A palletizing robot's forearm swings between two ears of the lower arm, on a pair of opposed taper roller bearings. A shaft carries the near bearing; this part carries the far one and must let the pair be set without play.

Distances are from the arm's middle plane.
- Ear: from 78 to 108 mm, bore 70 mm, eight M10 threads on a 98 mm circle; a ground shim of about 1.5 mm lies on its outer face
- Bearing: 60 mm bore, 23 mm wide, from 41 to 64 mm, pushed inward to take up play
- Seal running on 70 mm, between bearing and ear
- Forearm's inner passage: 47.5 mm
- Opposite shaft: end face 41 mm beyond the middle plane, with an M16 thread in it
- 20 kN on the bearing when the arm swings hard
- Quantity: 150 a year

The bearing's play depends on how far the two shoulders are drawn together, so the stub sets that distance itself. Its nose reaches 82 mm through the forearm and butts on the opposite shaft. An M16 bolt through the 17.5 mm bore pulls the two into one stiff axle. Grinding the nose's end sets the preload, and the shim takes up the gap left at the ear.

The nose is 46.5 mm thick, so it passes the forearm with 0.5 mm all round. Behind it come the 60 mm journal, on which the bearing slides, and a 70 mm land that serves as bearing shoulder, seal track and fit in the ear.

At the ear, 20 kN with a lever of 25.5 mm bends the land by only about 15 MPa; the bearing and seal set the diameters. The flange is 124 × 18 mm, with the M10 heads sunk.

It is turned from 42CrMo4 bar, and journal and land are ground.

CAD program (CadQuery, mm):

```python
"""Elbow stub."""

import cadquery as cq

SLIP = 0.04
CONE_FIT = 0.012
CUP_FIT = 0.03
CLEAR = {3: 3.4, 4: 4.5, 5: 5.5, 6: 6.6, 8: 9, 10: 11, 12: 13.5, 16: 17.5}
SINK = {5: 10, 6: 11, 8: 14.5, 10: 17.5, 16: 26}
SHIM = 1.5

EAR_FACE = 108
HUB_HALF = 75
ELBOW_BEARING = (60, 95, 23)
ELBOW_SEAL = (70, 95, 10)
ELBOW_SEAT, ELBOW_FLANGE, ELBOW_SCREWS = [(ELBOW_BEARING[1] - CUP_FIT, 34), (85, 39)], (124, 18), (98, 8, 22.5)
ELBOW_TIE_D = 46.5


def stepped(z0, steps, bore=0, edge=0.5):
    """The profile of a shaft that begins at z0, steps (diameter, up to z), each outer corner chamfered by edge."""
    profile, z = [(bore / 2, z0)], z0
    for k, (d, top) in enumerate(steps):
        r = d / 2
        profile += [(r - edge, z), (r, z + edge)] if k == 0 or steps[k - 1][0] < d - 2 * edge else [(r, z)]
        profile += [(r, top - edge), (r - edge, top)] if k == len(steps) - 1 or steps[k + 1][0] < d - 2 * edge else [(r, top)]
        z = top
    return profile + [(bore / 2, z)]


ELBOW_BACK, ELBOW_SINK = HUB_HALF - ELBOW_SEAT[0][1], 11
ELBOW_JOURNAL, ELBOW_LAND = ELBOW_BEARING[0] - CONE_FIT, ELBOW_SEAL[0] - SLIP / 2
ELBOW_STUB = [(ELBOW_JOURNAL, ELBOW_BACK + ELBOW_BEARING[2]), (ELBOW_LAND, EAR_FACE + SHIM), (ELBOW_FLANGE[0], EAR_FACE + SHIM + ELBOW_FLANGE[1])]
FAR_STUB = [(ELBOW_TIE_D, ELBOW_BACK)] + ELBOW_STUB

screw_circle, screw_count, screw_start = ELBOW_SCREWS

stub = (
    cq.Workplane("XZ")
    .polyline(stepped(-ELBOW_BACK, FAR_STUB, CLEAR[16]))
    .close()
    .revolve(360, (0, 0, 0), (0, 1, 0))
    .faces(">Z")
    .workplane(origin=(0, 0, 0))
    .polarArray(screw_circle / 2, screw_start, 360, screw_count)
    .cboreHole(CLEAR[10], SINK[10], ELBOW_SINK)
)

result = stub
```
